Where a cable bundle crosses a window in a robot's arm, it must be held on the spot, so that it twists in the joint and not in the window. The same part serves at two places in each robot.

- Two cast bosses, 44 mm apart, have M3 threads 5 deep. At one place they stand one on each side of the window; at the other they stand on the arm's wall just beside it, and leave 3.5 mm under the part for the tie.
- The bundle is 15 to 18 mm thick and crosses the line between the bosses at right angles, midway.
- It's held by an ordinary cable tie up to 4.8 mm wide, which must not slip along.
- The pull is light, but it repeats with every move.
- No sharp edge may touch the braid.
- The part must come off with one hex key when the cables are changed.
- 3,000 a year.

Holding a tie takes little more than a strip with two slots. I cut it by laser from 2 mm DC01: 54 long and 11 wide, with 3.4 mm holes at 44 for the M3 screws.

The slots, 2.5 by 5, lie on both sides of the middle and leave a 9 mm bridge between them. The tie goes down one and up the other, so it can't wander along the strip, and the bridge is wide enough for the bundle to bed on without rolling. Beside each slot 3 mm of metal remains, ample for a light pull.

The corners are rounded by 2 mm. Tumbling takes the burr off every edge before zinc plating, which matters here because the braid rubs on them. The strip is the same end for end, so it can't be fitted wrongly.

CAD program (OpenSCAD, mm):

```openscad
// Tie bar.

$fn = 96;

eps = 0.01;
clear_3 = 3.4;
sheet = 2;
tie_bar_pitch = 44;
// metal that a cable tie goes round, its slot, and the strip's width
tie_bridge = 9;
tie_slot = [2.5, 5];
tie_strip = 11;

module oblong(size, radius) {
    offset(r = radius)
        square([size[0] - 2 * radius, size[1] - 2 * radius], center = true);
}

module tie_bar() {
    difference() {
        linear_extrude(sheet)
            oblong([tie_bar_pitch + 10, tie_strip], 2);

        for (k = [-1, 1]) {
            translate([k * tie_bar_pitch / 2, 0, -eps])
                cylinder(d = clear_3, h = sheet + 2 * eps);

            translate([k * (tie_bridge + tie_slot[0]) / 2, 0, -eps])
                linear_extrude(sheet + 2 * eps)
                    oblong(tie_slot, 1);
        }
    }
}

tie_bar();
```
